- Closes a round well in the side of a robot's cast arm, to keep dust and bag scraps off the screws inside. It should carry on the arm's curved surface.
- The well is 150 mm across. Datum: the centre of its flat floor, where a 56 mm hole goes through. The arm's surface stands about 73 mm above the floor there, and falls away toward the arm's front end in a double curve.
- Three M5 threads in the floor, on a 76 mm circle, the first toward the arm's front end.
- Nine M12 screws on a 118 mm circle, with 24 mm washers, stand 15 mm above the floor and must stay clear.
- Fitters remove the cover with a hex key from outside.
- No load but a knock or a hand. 5 to 45 °C.
- 200 a year.

A double-curved skin that stands on legs is awkward to cut or fold, but moulds in one piece. ABS is tough enough for knocks and can be coloured like the arm.

The skin is 3 mm thick and 147 mm across, which leaves a 1.5 mm seam for the casting's tolerance. Left open, that seam stops bag scraps but not dust, so a strip of soft self-adhesive foam, 3 x 3 mm, goes round the skin's edge and fills it, squeezed to half its thickness. The edge rises and falls with the arm's surface, so the strip is about 470 mm long, cut so that its ends butt. Once the screws are out, the hex key leaned to and fro in a post's bore rocks the cover free of the foam. Three hollow posts reach down to the floor. They are 14 mm across at the foot, so they end on a 90 mm circle, while the washers begin at 94 mm.

Each post is clamped through a 4 mm floor of its own, with a 5.5 mm hole. The 8.5 mm screw head bears on only 33 mm² of ABS there, so the screws are drawn to no more than 0.6 N m: about 600 N, or 18 MPa. An M5 screw's usual 5 N m and more would crush the floor. Above that the bore opens to 10 mm and more, for screw head and key. Posts and bores both widen toward the skin by about 1° a side, so everything leaves a plain two-part tool along one line, without slides. A 1 mm fillet at the posts' roots eases the corner under the skin.

The part in build123d (millimetres):

```python
"""Wrist cover. It carries on the arm's skin, and stands on three hollow, drafted posts."""

import math
from bisect import bisect
from collections import namedtuple
from itertools import accumulate
from build123d import *

LINK_LENGTH = 1350
ARM_LENGTH = 1220
Reducer = namedtuple("Reducer", "pilot pilot_len flange flange_len barrel length output case_circle case_count case_m case_grip out_circle out_count out_m out_grip sun tube gap ratio")
REDUCERS = {
    "A1": Reducer(410, 10, 480, 85, 390, 125, 320, 444, 16, 16, 45, 270, 12, 16, 30, 124, 100, 145, 64),
    "A2": Reducer(340, 10, 430, 58, 340, 156, 270, 380, 16, 16, 36, 224, 12, 16, 30, 58, 0, 42, 265),
    "A3": Reducer(262, 10, 325, 48, 262, 125, 210, 294, 16, 12, 33, 168, 12, 16, 25, 58, 0, 165, 250),
    "A5": Reducer(188, 8, 238, 40, 188, 104, 150, 213, 12, 10, 27, 118, 9, 12, 24, 38, 0, 45, 201),
    "A6": Reducer(206, 45, 262, 22, 200, 42, 165, 234, 12, 8, 22, 126, 12, 10, 11, 84, 68, 111, 41),
}
A1, A2, A3, A5, A6 = REDUCERS.values()
A1_FACE_Z, A2_FACE_Y, A3_FACE_Y, A5_FACE_Y = 345, -4, -105, 55
TOOL_FLANGE_T = 22
ARM_ROWS = [(-215, -98, 10, -70, 142, 4, 0), (-125, -112, 62, -136, 160, 4, 0), (0, -122, 96, -171, 172, 4, 0), (160, -120, 86, -156, 160, 4, 0), (370, -122, 52, -130, 140, 4, 0),
            (650, -156, 12, -102, 124, 4, 0), (900, -184, -20, -88, 108, 4, 0), (1060, -184, -14, -98, 106, 4, 0), (1334, -146, -6, -114, 114, 4, 0)]
ARM_ENDS = dict(start=(25, "flat"), end=(114, "dome"))
WRIST_WELL_D, COVER_T, COVER_SEAM, COVER_POST_D, COVER_GRIP = 150, 3, 1.5, 14, 4  # a flush cover shuts the well over the A5 screws
CLEARANCE = {3: 3.4, 4: 4.5, 5: 5.5, 6: 6.6, 8: 9, 10: 11, 12: 13.5, 16: 17.5, 20: 22, 24: 26}
X, Y, Z = Vector(1, 0, 0), Vector(0, 1, 0), Vector(0, 0, 1)


def contour(x, y0, y1, z0, z1, n, mid, slope, side):
    """The outline across X at x: y0 to y1 wide at height mid, z0 to z1 high. n: 2 an ellipse, 3 full, 6 nearly square; (above, below) if they differ. Both halves lean in from mid by slope, the draft."""
    y, half, edges = (y0 + y1) / 2, (y1 - y0) / 2, []
    for high, power in zip((z1 - mid, z0 - mid), n if isinstance(n, tuple) else (n, n)):
        if abs(high) < 1e-6:
            edges.append(Edge.make_line((x, y1, mid), (x, y0, mid)))
            continue
        lean = min(slope * abs(high), 0.6 * half)
        turns = [k * math.pi / 400 for k in range(401)]
        rise = [abs(math.sin(t)) ** (2 / power) if 0 < k < 400 else 0 for k, t in enumerate(turns)]
        fine = [Vector(x, y + (half - lean * r) * math.copysign(abs(math.cos(t)) ** (2 / power), math.cos(t)), mid + high * r) for t, r in zip(turns, rise)]
        run = [0, *accumulate((b - a).length for a, b in zip(fine, fine[1:]))]
        spots = [(bisect(run, s := run[-1] * k / 12) - 1, s) for k in range(1, 12)]
        points = [fine[0], *(fine[i] + (fine[i + 1] - fine[i]) * ((s - run[i]) / (run[i + 1] - run[i])) for i, s in spots), fine[-1]]
        ways = [Vector(0, -lean, way * high).normalized() * (run[-1] / 12) for way in (1, -1)]
        edges.append(Edge.make_spline(points, ways, parameters=list(range(13)), scale=False))
    return Wire([edges[side < 0], Edge.make_line((x, y0, mid), (x, y1, mid))] if side else edges)


def rounded(s, depth, how):
    """Rows that close the end s over depth: a "dome", a barrel about "y" or "z" (which narrows at its tip, for draft), or "flat" with an edge of that radius."""
    x, y0, y1, z0, z1, n, mid = s
    y, out = (y0 + y1) / 2, []
    for f in (0.12, 0.2, 0.3, 0.4, 0.5, 0.6, 0.7, 0.8, 0.87, 0.93, 0.97, 0.99, 1):
        fy, fz = {"dome": (f, f), "y": (1, f), "z": (f, 1 - (1 - f) ** 4 * 1.3), "flat": (1, 1)}[how]
        edge = abs(depth) * (1 - f) * (how == "flat")
        out.append((x + depth * (1 - math.sqrt(1 - f * f)), y + (y0 - y) * fy + edge, y + (y1 - y) * fy - edge, mid + (z0 - mid) * fz + edge, mid + (z1 - mid) * fz - edge, n, mid))
    return out


def even(rows):
    """Rows at even steps, on curves that pass through the given ones and never overshoot them: a loft through uneven sections bulges."""
    flat = [(*r[:5], *(r[5] if isinstance(r[5], tuple) else (r[5], r[5])), r[6]) for r in rows]
    steps = [math.hypot(b[0] - a[0], max(abs(v - u) for u, v in zip(a[1:5], b[1:5]))) for a, b in zip(flat, flat[1:])]
    rates = [[(v - u) / h for u, v in zip(a, b)] for a, b, h in zip(flat, flat[1:], steps)]
    slopes = [rates[0], *([2 * p * q / (p + q) if p * q > 0 else 0 for p, q in zip(a, b)] for a, b in zip(rates, rates[1:])), rates[-1]]
    out, count = [], min(max(round(sum(steps) / 15), 20), 40)
    for i in range(count):
        s, k = i * sum(steps) / (count - 1), 0
        while k < len(steps) - 1 and s > steps[k]:
            s, k = s - steps[k], k + 1
        t, h = s / steps[k], steps[k]
        r = [(1 + 2 * t) * (1 - t) ** 2 * a + t * (1 - t) ** 2 * h * p + t * t * (3 - 2 * t) * b + t * t * (t - 1) * h * q for a, b, p, q in zip(flat[k], flat[k + 1], slopes[k], slopes[k + 1])]
        out.append((*r[:5], (r[5], r[6]), r[7]))
    return out


def laid(rows, wall, start, end, past):
    rows = [(*r[:5], r[5] if len(r) > 5 else 2.5, r[6] if len(r) > 6 else (r[3] + r[4]) / 2) for r in rows]
    if wall:
        slope = lambda k, i: (rows[min(k + 1, len(rows) - 1)][i] - rows[max(k - 1, 0)][i]) / (rows[min(k + 1, len(rows) - 1)][0] - rows[max(k - 1, 0)][0])
        rows = [(r[0], *(r[i] + wall * math.hypot(1, slope(k, i)) * (1 if i % 2 else -1) for i in range(1, 5)), *r[5:]) for k, r in enumerate(rows)]
    for way, how in ((1, start), (-1, end)):
        first, rest = (rows[0], rows[1:]) if way > 0 else (rows[-1], rows[-2::-1])
        first = (first[0] + way * (wall if how else -past * bool(wall)), *first[1:])
        rows = ((rounded(first, way * max(how[0] - wall, 1), how[1]) if how else [first]) + rest)[::way]
    return even(rows)


def body(rows, wall=0.0, start=None, end=None, side=0, past=1.0, draft=1.5, at=Plane.XY):
    """A smooth solid along X through rows (x, y0, y1, z0, z1, n, mid); n and mid may be left off; mid = z0 (a flat bottom) is for solid bodies with square or dome ends only.
    start, end: (depth, "dome", "y", "z" or "flat") closes that end inside the first or last x, round or with an edge radius, and the next row lies further in than depth; None cuts it square and leaves it open.
    With wall: the room inside, which runs past an open end. side: 1 or -1 gives only what lies above or below mid; a room then reaches 1 past it, so that a half shell is the one less the other. at: where X, Y and Z lie."""
    rows = [(*r[:6], r[6] - side * bool(wall)) for r in laid(rows, wall, start, end, past)]
    near = [(rows[max(k - 1, 0)], rows[min(k + 1, len(rows) - 1)]) for k in range(len(rows))]
    steep = [min(math.hypot(1, max(abs(b[1] - a[1]), abs(b[2] - a[2])) / (b[0] - a[0])), 4) for a, b in near]
    return Solid.make_loft([at * contour(*r, math.tan(math.radians(draft)) * s, side) for r, s in zip(rows, steep)])


def facing(at, way):
    """The plane through `at` that looks along `way`, with its x as near to forward as it can be."""
    way = Vector(way).normalized()
    x_dir = X - way * way.X if abs(way.X) < 0.9 else Y - way * way.Y
    return Plane(Vector(at), x_dir=x_dir, z_dir=way)


def around(circle, count, start=None):
    """Points on a bolt circle; they straddle x unless `start` gives the first one's angle."""
    first = 180 / count if start is None else start
    return [(circle / 2 * math.cos(a), circle / 2 * math.sin(a)) for a in (math.radians(first + 360 * k / count) for k in range(count))]


def turned(profile, at=Plane.XY):
    """A solid of revolution about the z of `at`, through (radius, z) corners."""
    corners = [p for p, q in zip(profile, profile[1:] + profile[:1]) if math.dist(p, q) > 1e-6]
    return Solid.revolve(Face(Wire.make_polygon([at.from_local_coords((r, 0, z)) for r, z in corners])), 360, Axis(at.origin, at.z_dir))


def disc(d, z0, z1, at=Plane.XY, bore=0):
    return turned([(bore / 2, z0), (d / 2, z0), (d / 2, z1), (bore / 2, z1)], at)


def cut(*solids):
    add(list(solids), mode=Mode.SUBTRACT)


OUTPUT_FACES = {  # in the link that the output bolts to
    "A1": facing((0, 0, A1_FACE_Z - A1.length), Z),
    "A2": facing((0, A2_FACE_Y - A2.length, 0), Y),
    "A3": facing((0, A3_FACE_Y - A3.length, LINK_LENGTH), Y),
    "A5": facing((ARM_LENGTH, A5_FACE_Y - A5.length, 0), Y),
    "A6": facing((0, 0, TOOL_FLANGE_T), Z).rotated((0, 0, 30)),
}
HEAD_FACES = {axis: Plane(face.origin - face.z_dir * REDUCERS[axis].out_grip, x_dir=face.x_dir, z_dir=-face.z_dir) for axis, face in OUTPUT_FACES.items()}
COVER_SCREWS = around(76, 3, 0)


def wrist_skin(sunk=0):
    """The arm's lofted body, seen from the floor of the well over the A5 screws."""
    return body(ARM_ROWS, at=Plane(HEAD_FACES["A5"].offset(sunk).location.inverse()), **ARM_ENDS)


def cover_disc():
    """A strip of soft foam, 3 x 3, is stuck round its edge and fills the seam; it is not drawn."""
    return disc(WRIST_WELL_D - 2 * COVER_SEAM, 20, 110)


def cover_holes():
    return [turned([(0, 0), (CLEARANCE[5] / 2, 0), (CLEARANCE[5] / 2, COVER_GRIP), (5, COVER_GRIP), (7, 110), (0, 110)], Plane(p)) for p in COVER_SCREWS]


with BuildPart() as cover:
    add(cover_disc())
    cut(wrist_skin(COVER_T))
    add([Solid.make_cone(COVER_POST_D / 2, COVER_POST_D / 2 + 2, 110, Plane(p)) for p in COVER_SCREWS])
    add(wrist_skin(), mode=Mode.INTERSECT)
    inside = cover.faces().filter_by(GeomType.BSPLINE).sort_by(Axis.Z)[0]
    fillet([edge for root in inside.inner_wires() for edge in root.edges()], 1)
    cut(*cover_holes())

result = cover.part
```
